Between strokes, this wheel keeps a ski trainer's fan turning; it needs at least 0.07 kg m² by itself. It sits on a hub with a 23.98 mm spigot and four M6 threads on a 47 mm circle. A moulded fan ring, 380 mm across its flange, bolts to the front with eight M4 screws on a 370 mm circle. Three 10 mm magnets are bonded to the rear at 48 mm radius. The case leaves 430 mm of diameter free. Top speed is about 230 rad/s, and the finished rotor is balanced by adding small M5 screws and nuts. Indoor air, 15,000 wheels a year.

Inertia grows with the square of radius, so the wheel goes out to the fan ring's 380 mm. In 5 mm mild steel S235 it weighs 4.4 kg and gives ½ × 4.4 × 0.19² = 0.079 kg m². A 4 mm sheet would give 0.064 and fall short.

A flat disc is the cheapest shape in sheet: it is blanked in a press. The 24 mm centre is then reamed, because a punched hole is not true enough to centre 4.4 kg. Four 6.6 mm holes clear the hub screws, and eight holes near the rim are tapped M4 for the fan ring.

Sixteen 5.5 mm holes on a 240 mm circle, one every 22.5 degrees, take the balance screws, so no metal has to be drilled away afterwards. The rear stays plain at 48 mm radius for the magnets. Powder coat keeps rust off. The bore and the M4 threads are plugged while it goes on, because a coat of some 0.06 mm a side would more than fill the 0.02 mm of play on the spigot.

The model, in FreeCAD:

```python
"""Flywheel."""

import FreeCAD as App
import Part
from FreeCAD import Vector

HUB_D = 24
HUB_PCD = 47
DISC_D = 380
DISC_T = 5
RING_PCD = 370
BLADES = 32
DISC_TRIM = 240
TRIM_HOLES = 16


def hole_circle(pcd, start_angle, count, diameter):
    holes = []
    for i in range(count):
        hole = Part.makeCylinder(diameter / 2, DISC_T, Vector(pcd / 2, 0, 0))
        hole.rotate(Vector(0, 0, 0), Vector(0, 0, 1), start_angle + i * 360 / count)
        holes.append(hole)
    return holes


disc = Part.makeCylinder(DISC_D / 2, DISC_T)
holes = [Part.makeCylinder(HUB_D / 2, DISC_T)]
holes += hole_circle(HUB_PCD, 45, 4, 6.6)
holes += hole_circle(RING_PCD, 180 / BLADES, 8, 4)
holes += hole_circle(DISC_TRIM, 0, TRIM_HOLES, 5.5)

result = disc.cut(holes)
Part.show(result)
```
